The weight arm of a balanced stand turns on a fixed axle, and a tie rod drives it. This part is the hub between them. Distances run along the axle from the face that meets the weight arm, towards the rod.
- Weight arm: recess 76 across, 7 deep; six M8 screws on a 92 circle reach 14 into the hub.
- Two taper roller bearings 32008, outer rings 68 across, with their backs at 14 and 22; a nut draws the inner rings together.
- Tie rod: 12 thick, eye 38 across, its needle bearing 13 wide with a 15 bore. Its pin sits 64 from the axle, its mid-plane at 47.7. The rod swings 45° each way from square to the crank.
- Room: an opening 112 across from 2 to 5, then 88 in radius, up to 67. The sheet with the opening is in two halves, which close round the hub once it is in place.
- Rod pull 6.5 kN, to be borne eightfold.
- Dry, indoors; 60 a year.

The rod's pull has to reach the hub without a joint that can work loose, so hub and crank are one piece of 42CrMo4, turned from a quenched and tempered disc. The rim is 162 across. Towards the rod it is milled away except for a fork, whose slot is 13.4 wide for the 13 mm bearing.

The cheeks are 26 and 8 thick. The thin one lies nearer the load and takes about 4.2 kN. Beside the 15 mm hole it has 2 x 8.5 x 8 = 136 mm², so 31 N/mm², or 248 at eight times the pull. With the rod swung 45° towards the axle, the pull also bends this cheek. It is weakest about 20 from the pin; nearer the slot's root, the slot's 5 mm corner thickens it. There it is 8.4 thick, and the pull's line passes 17.5 from its middle: 4.2 kN x 17.5 = 73.5 N m on 8.4 x 32²/6 = 1434 mm³ gives 51 N/mm². The 2.2 kN along the cheek adds 8, so 59, or 472 at eight times, where normalised C45 breaks at about 560 to 580. The neck behind the slot, which joins this cheek to the hub, is worse off. It is 22 deep and on average 27 wide, and the line passes 28 from its middle. The twist of 4.2 kN x 28 = 118 N m on 0.22 x 27 x 22² = 2875 mm³ gives 41 N/mm² in shear, and the pull itself adds 4.2 kN / 594 mm² = 7, so 48, or 384 at eight times. C45 shears at about 0.6 x 560 = 336, an eighth too little, so the steel is 42CrMo4, quenched and tempered to at least 800 N/mm², which shears at about 0.6 x 800 = 480. It is treated as a sawn disc, about 72 thick, before it is turned, since ready-treated bar of this diameter is sure of only about 750. The slot's root lies 23 from the pin, on the side away from the rod, which leaves the rod its swing.

An 8 mm web with a 60 bore parts the two bearing seats. The seat next to the weight arm is tight. The other is easy, because its bearing is already pressed on the axle when the hub goes on over it. While the nut is set, the inner ring beside it slides on the axle. Through the 112 opening the hub narrows to 108. A 6 mm spigot centres the weight arm, and six M8 threads hold it. The screws pass on 6.5 kN x 64 = 416 N m at most; tightened to 17 kN each, they hold 6 x 17 x 0.15 x 46 = 704 N m by friction. At eight times the pull the joint slips and each screw bears 12 kN in shear, where an M8 of class 8.8 bears about 16.

The model, in OpenSCAD:

```openscad
// Foot sleeve. The weight arm's hub; its rim carries the crank. Steel 42CrMo4,
// quenched and tempered to at least 800 N/mm2 before turning. z runs along the
// axle towards the weight arm, whose face lies on z = 187; the rod lies below it.

$fn = 96;
eps = 0.01;

TAPER_40_D = 68;
LEAD_IN = 0.5;
SNUG = 0.02;
EASY = 0.015;
PIN_D = 14.99;
CRANK_R = 64;
CRANK_Z = [146, 172];
FORK_Z = [124.6, 132.6];
FORK_R = 16;
FORK_SPAN = 27;
FORK_ROOT = 23;
FORK_CORNER = 5;
ARM_Z = 187;
SLEEVE_SEATS = [165, 173];
SLEEVE_D = 108;
SLEEVE_PILOT = 76;
SLEEVE_PCD = 92;
SLEEVE_BORE = 60;
PILOT_H = 6;

THREAD_D = 8;
THREAD_CORE = 6.8;
THREAD_PITCH = 1.25;
THREAD_DEPTH = 17;

FORK_IN = CRANK_R - FORK_R - 3;
FORK_OUT = CRANK_R + FORK_R + 1;

// A hole that goes down from z = 0.
module hole(d, depth) {
    translate([0, 0, -depth]) cylinder(d = d, h = depth + eps);
}

module tapped(d, core, pitch, depth) {
    hole(d, depth);
    hole(core, depth + 2 * pitch);
}

// The turned sleeve, with its square outside corners chamfered.
module sleeve() {
    c = LEAD_IN;
    pilot = SLEEVE_PILOT / 2 - 0.01;
    end = ARM_Z + PILOT_H;
    easy = (TAPER_40_D + EASY) / 2;
    snug = (TAPER_40_D - SNUG) / 2;
    bore = SLEEVE_BORE / 2;
    rotate_extrude($fn = 240)
        polygon([
            // outside, upwards
            [FORK_OUT, CRANK_Z[0]],
            [FORK_OUT, CRANK_Z[1] - c], [FORK_OUT - c, CRANK_Z[1]],
            [SLEEVE_D / 2, CRANK_Z[1]],
            [SLEEVE_D / 2, ARM_Z - c], [SLEEVE_D / 2 - c, ARM_Z],
            [pilot, ARM_Z],
            [pilot, end - c], [pilot - c, end],
            // inside, downwards
            [snug + c, end], [snug, end - c],
            [snug, SLEEVE_SEATS[1]],
            [bore + c, SLEEVE_SEATS[1]], [bore, SLEEVE_SEATS[1] - c],
            [bore, SLEEVE_SEATS[0] + c], [bore + c, SLEEVE_SEATS[0]],
            [easy, SLEEVE_SEATS[0]],
            [easy, CRANK_Z[0] + c], [easy + c, CRANK_Z[0]]
        ]);
}

// The room between the fork's cheeks, open towards +y.
module fork_gap() {
    low = FORK_Z[1];
    top = CRANK_Z[0];
    inner = FORK_CORNER - FORK_ROOT;
    translate([-FORK_OUT, 0, 0])
        rotate([90, 0, 90])
            linear_extrude(FORK_OUT - FORK_IN + 6) {
                hull()
                    for (z = [low + FORK_CORNER, top - FORK_CORNER])
                        translate([inner, z]) circle(FORK_CORNER);
                translate([inner, low])
                    square([FORK_ROOT + 8 - inner, top - low + 2 * eps]);
            }
}

// The fork's end round the pin, and its root, which lies away from the tie rod.
module fork() {
    difference() {
        translate([0, 0, FORK_Z[0]])
            linear_extrude(CRANK_Z[0] - FORK_Z[0] + eps)
                hull()
                    for (angle = [180, 180 + FORK_SPAN])
                        rotate(angle) translate([CRANK_R, 0]) circle(FORK_R);
        fork_gap();
    }
}

difference() {
    union() {
        sleeve();
        fork();
    }

    // both cheeks, reamed for the pin
    translate([-CRANK_R, 0, CRANK_Z[1]])
        hole(PIN_D, CRANK_Z[1] - FORK_Z[0] + eps);

    for (k = [0 : 5])
        rotate(60 * k)
            translate([SLEEVE_PCD / 2, 0, ARM_Z])
                tapped(THREAD_D, THREAD_CORE, THREAD_PITCH, THREAD_DEPTH);
}
```
